The cornice of a tall cupboard needs something to be glued to. This part stands on the front of the top board, between the sides, and backs the cornice along its whole front.

Measure x from the middle, y back from the sides' front edges, and z from the top board's upper face. The cornice has a flat back at y = 0 and covers z = 0 to 60. The sides' inner faces are at x = ±373. Each has an upright mortise, 13.5 deep and 10.2 wide, centred at y = 15, with full width from z = 11 to 49 and round ends. Behind, there is free room to y = 200.

Someone may pull the cornice forward with 200 N at its middle. Indoor use; 200 a year.

The pull bends this rail forward between the sides. Taken alone, with no help from the cornice or the top board, a section 60 mm high and 20 mm thick sees 200 × 746 / 4 = 37,300 N·mm. Its modulus is 60 × 20² / 6 = 4000 mm³, so the stress is 9 MPa, which is low for oak.

I therefore use planed oak, 20 mm thick. The full 60 mm height gives the cornice its largest glue face and still hides behind it. The front face is flush with the sides' front edges.

The tenons are 10 mm thick, 13 mm long and 38 mm high, flush with the rear face, where the mortises lie. The router leaves a 3 mm relief at each tenon corner, so the shoulders close against the sides.

CAD program (OpenSCAD, mm):

```openscad
// Top rail, drawn lying on its rear face.
//
// x runs from the middle, y is the height above the top board, and z runs forward
// from the rear face, which stands 20 mm behind the sides' front edges.

$fn = 96;

WIDTH = 800;
SIDE_T = 27;
BOARD_T = 20;
CROWN_H = 60;
HALF = WIDTH / 2 - SIDE_T;
TENON_L = 13;
TENON_T = 10;
SHOULDER = 11;
RELIEF_R = 3;

width = CROWN_H;
thickness = BOARD_T;

module board() {
    translate([-HALF, 0, 0])
        cube([2 * HALF, width, thickness]);
}

// the cutter's run-out, which leaves the shoulder square
module reliefs() {
    for (x = [-1, 1] * (HALF + RELIEF_R), y = [SHOULDER, width - SHOULDER])
        translate([x, y])
            circle(r = RELIEF_R);
}

module tenons() {
    linear_extrude(TENON_T)
        difference() {
            translate([-(HALF + TENON_L), SHOULDER])
                square([2 * (HALF + TENON_L), width - 2 * SHOULDER]);
            reliefs();
        }
}

union() {
    board();
    tenons();
}
```
